- Closes the left middle of a quadcopter's body, where two arms leave it.
- From the craft's centre on the floor's top face (x forward, y left, z up, mm):
- The roof plate's underside is at z 30. The plates' edge runs through (±47.5, 36), (±40.5, 46.5), (±32, 50.5) and in to y 29.8 at x 0. The next walls begin at x ±48.7.
- Arms, 20 wide and 7 high, lie on the floor, their centrelines 46.9° from the x axis. Three 2.8 leads lie side by side on each.
- Posts, 6 diameter, stand at (±31.9, 34.1) from z 9 to the roof.
- Boards and heat sink reach y 26.1.
- A USB-C socket faces left at x 0, z 24.3; the plug's grip must reach it.
- Strong sun, dry. It carries no load but handling.
- 12,000 a year.

With only handling to bear, this is a cover: black ASA for the sun, moulded, 2.4 mm thick at the top edge and drafted 0.6° toward the floor.

It drops over the two posts on sleeves and is then caught between the plates, so it needs no screws. The sleeves are tied to the outer wall by 1.5 mm webs. Between the arms the wall stands on the floor. Over each arm it stops at z 10.6, which leaves 3.6 mm for the 2.8 mm leads. Beside the arm it keeps 0.4 mm clear at the floor and, with the draft, 0.2 mm at the arm's top.

At the waist its inner face lies near y 27.4, just over 1 mm from the heat sink. The window for the USB plug is about 13 by 7 mm, large enough for the grip and not just the metal tongue. It faces sideways, as do the shallow panels sunk beside it, so one side core forms them all.

The part in build123d (millimetres):

```python
"""Left waist wall."""

import math
from build123d import *

MOTOR_X, MOTOR_Y = 162, 173
REACH = math.hypot(MOTOR_X, MOTOR_Y)
ARM_ANGLE = math.degrees(math.atan2(MOTOR_Y, MOTOR_X))
CORNERS = [(1, -1), (-1, -1), (-1, 1), (1, 1)]
LOWER_T = 3
ARM_T = 7
CLAMP_T = 2
CLEAR = 30
Z_LOWER = 130
Z_FLOOR = Z_LOWER + LOWER_T
Z_DECK = Z_FLOOR + ARM_T
Z_CLAMP = Z_DECK + CLAMP_T
GAP = 0.2  # between a moulding and its neighbour
HALF_W, TAIL_X, NOSE_X, SHOULDER_X = 36, -118, 118, 47.5
FLANK = [(TAIL_X, 20.5, 5), (-88, HALF_W, 1), (-SHOULDER_X, HALF_W, 2), (-40.5, 46.5, 3), (-32, 50.5, 3), (0, 28, 8),
         (32, 50.5, 3), (40.5, 46.5, 3), (SHOULDER_X, HALF_W, 2)]
ROOT_BOLT_R = 46.7
ROOT_X, ROOT_Y = ROOT_BOLT_R * MOTOR_X / REACH, ROOT_BOLT_R * MOTOR_Y / REACH
ROOT_POSTS = [(i * ROOT_X, j * ROOT_Y) for i, j in CORNERS]
ARM_W = 20
WALL, WALL_DRAFT, DRAFT, BLEND = 2.4, 0.6, 1.5, 1  # the wall at its thick edge; draft on deep and on shallow faces; inside radius
SLEEVE_D, SLEEVE_BORE, WEB, LEAD_WAY = 9.6, 6.3, 1.5, 3.6
SEAM_X, FOOT_X = SHOULDER_X + 1, 29  # where a waist wall ends above the arm, and beside it
PANEL_DEPTH, PANEL_BEVEL, BORDER, UPRIGHT = 0.9, 42, 2, 1.2  # sunk panels: the border along the plates, and half of an upright rib
WAIST_PANEL = (6, 34.5, 10)
PLINTH_GROOVE = (6, 30, 2.5, 7)  # between the waist's two lower borders: from, to, lower and upper edge
USB_WINDOW = (13, 7, 2)  # takes a USB-C plug's grip
BOARD_T = 1.6
PRESS_NUT_H = 1.5
MOUNT_SHORT = 1.8
MOUNT_LONG = 3.6
FC = (52, 40)
Z_ESC = Z_CLAMP + PRESS_NUT_H + MOUNT_SHORT
Z_FC = Z_ESC + BOARD_T + 2 * MOUNT_LONG


def turned(x, y, degrees):
    a = math.radians(degrees)
    return x * math.cos(a) - y * math.sin(a), x * math.sin(a) + y * math.cos(a)


def rounded(corners):
    """An outline through (x, y, radius) corners."""
    with BuildSketch() as outline:
        with BuildLine():
            Polyline([c[:2] for c in corners], close=True)
        make_face()
        for x, y, radius in corners:
            if radius:
                fillet(outline.vertices().sort_by_distance((x, y, 0))[0], radius)
    face = outline.face()
    return face if face.normal_at().Z > 0 else -face


def both_sides(half):
    return half + [(x, -y, r) for x, y, r in reversed(half)]


def drafted(outline, z0, z1, draft=DRAFT):
    """A prism with that outline at z0, which narrows toward z1."""
    with BuildPart() as prism:
        extrude(outline, abs(z1 - z0), taper=draft)
        if (prism.part.center().Z > 0) != (z1 > z0):
            mirror(about=Plane.XY, mode=Mode.REPLACE)
    return Pos(0, 0, z0) * prism.part


def blended(outline, radius=BLEND):
    """The outline with its inside corners rounded."""
    with BuildSketch() as smooth:
        add(outline)
        offset(amount=radius)
        offset(amount=-radius)
    return smooth.sketch


def half_section(points):
    """A turned piece's section, from (radius, z) points."""
    return Face(Wire.make_polygon([(r, 0, z) for r, z in points]))


def body_plan(inset=0):
    with BuildSketch() as plan:
        add(rounded(both_sides(FLANK + [(NOSE_X, HALF_W, 0)])))
        if inset:
            offset(amount=-inset)
    return plan.sketch


def wall_band(x0, x1, y0=0):
    """The strip that runs inside the plates' edge, between x0 and x1."""
    with BuildSketch() as band:
        add(body_plan())
        add(body_plan(WALL), mode=Mode.SUBTRACT)
        with Locations((x0, y0)):
            Rectangle(x1 - x0, 4 * HALF_W, align=Align.MIN, mode=Mode.INTERSECT)
    return band.sketch


def along_flank(k):
    """The place of the outline's corner k: x runs to the next corner, and y points outward."""
    (x0, y0, _), (x1, y1, _) = FLANK[k:k + 2]
    return Location((x0, y0, 0), (0, 0, math.degrees(math.atan2(y1 - y0, x1 - x0))))


def sunk_panel(k, start, end, low, high=CLEAR - BORDER):
    """The room of a panel in the face that follows corner k, with a bevelled frame."""
    with BuildPart() as room:
        with BuildSketch():
            Rectangle(end - start, high - low)
        extrude(amount=PANEL_DEPTH, taper=PANEL_BEVEL)
    return along_flank(k) * Location(((start + end) / 2, 0, (low + high) / 2), (90, 0, 0)) * room.part


def ear_panel(k):
    """The room between two upright ribs of an ear; it is open toward the arm."""
    length, depth = math.dist(FLANK[k][:2], FLANK[k + 1][:2]), PANEL_DEPTH + 0.3
    plan = rounded([(UPRIGHT - 0.5, 1.5, 0), (UPRIGHT + 0.4, -depth, 0), (length - UPRIGHT - 0.4, -depth, 0), (length - UPRIGHT + 0.5, 1.5, 0)])
    return along_flank(k) * drafted(plan, ARM_T, CLEAR - BORDER, WALL_DRAFT)


def sleeve_bore(z0):
    """Slides over a standoff: narrowest half way up, with a lead-in below."""
    r, waist = SLEEVE_BORE / 2, (z0 + CLEAR) / 2
    mouth = r + (waist - z0) * math.tan(math.radians(WALL_DRAFT))
    with BuildPart() as bore:
        revolve(half_section([(0, z0), (mouth + 0.3, z0), (mouth, z0 + 0.4), (r, waist), (mouth, CLEAR), (0, CLEAR)]))
    return bore.part


def usb_window():
    with BuildSketch() as window:
        RectangleRounded(*USB_WINDOW)
        offset(amount=0.3)
    return Location((0, 0, Z_FC + BOARD_T + 1.6 - Z_FLOOR), (90, 0, 0)) * drafted(window.sketch, -HALF_W, -FC[1] / 2 - 5)


usb = True

lintel, side = ARM_T + LEAD_WAY, ARM_W / 2 + 2 * GAP
with BuildSketch() as plan:
    add(wall_band(-SEAM_X, SEAM_X))
    with Locations([Rot(0, 0, a) * Pos(ROOT_BOLT_R, 0) for a in (ARM_ANGLE, 180 - ARM_ANGLE)]):
        Circle(SLEEVE_D / 2)
        Rectangle(13, WEB, align=(Align.MIN, Align.CENTER))
heel = turned(ROOT_BOLT_R / 2, side, ARM_ANGLE)
toe = heel[1] + (FOOT_X - heel[0]) * MOTOR_Y / MOTOR_X
way = rounded([(*heel, 0), (2 * SEAM_X, heel[1], 0), (2 * SEAM_X, 2 * HALF_W, 0), (FOOT_X, 2 * HALF_W, 0), (FOOT_X, toe, 0)])
with BuildPart() as half:
    add(drafted(blended(plan.sketch, 0.8), CLEAR, 0, WALL_DRAFT))
    split(bisect_by=Plane.YZ)
    add(drafted(way, 0, lintel), mode=Mode.SUBTRACT)
    with Locations(ROOT_POSTS[3]):
        add(sleeve_bore(lintel), mode=Mode.SUBTRACT)
    add([sunk_panel(5, *WAIST_PANEL), sunk_panel(5, *PLINTH_GROOVE), ear_panel(6), ear_panel(7)], mode=Mode.SUBTRACT)
with BuildPart() as wall:
    add(half.part)
    mirror(about=Plane.YZ)
    if usb:
        add(usb_window(), mode=Mode.SUBTRACT)

result = wall.part
```
